Position sensing in a levitated pump needs 6,400 small coils a year. Each sits on a straight iron tooth, 9 mm wide and 4 mm high, that points inward from radius 38 to its tip at radius 19.3. Eight such teeth stand 45° apart, and every one gets a coil, so neighbours share the slots. The coil is pushed on over the tip from inside the 38.6 mm bore. Along the shaft, the next core's face is 12 mm away and its own coils overhang it by 5.15 mm. On the tooth's other side an aluminium face lies 5 mm away. The controller supplies 20 mA and expects 4 ampere-turns. Everything is potted afterwards, and the surroundings reach about 100 °C.

Four ampere-turns at 20 mA means 200 turns. I use 0.315 mm enamelled copper, wound to shape and impregnated so that the coil keeps its form while it is pushed on.

The opening is 9.2 × 4.2 mm, 0.1 mm clear of the tooth on each side. Outside, the coil is 16 × 11 mm and 13 mm long. With its inner end at radius 22, half the slot pitch is 9.1 mm and half the coil 8 mm, so neighbours stay apart. It overhangs the iron by 3.5 mm; with the next core's 5.15 mm that uses 8.65 of the 12 mm. On the other side it leaves 1.5 of the 5 mm, so the winding can't grow much thicker. At 16 × 13 mm it also turns freely inside the bore.

Copper fills only about a third of the section, which leaves room for slot insulation and resin. The current density is below 0.3 A/mm², so heating does not matter.

The model, in OpenSCAD:

```openscad
// Sensor coil.

$fn = 96;

COIL_PLAY = 0.1;

// Sensor module
h = 4;
tooth = 9;
build = 3.5;
coil = 13;

eps = 0.01;

module rounded_rectangle(x, y, r) {
    offset(r = r)
        square([x - 2 * r, y - 2 * r], center = true);
}

difference() {
    linear_extrude(height = coil)
        rounded_rectangle(tooth + 2 * build, h + 2 * build, build);
    translate([0, 0, -eps])
        linear_extrude(height = coil + 2 * eps)
            square([tooth + 2 * COIL_PLAY, h + 2 * COIL_PLAY], center = true);
}
```
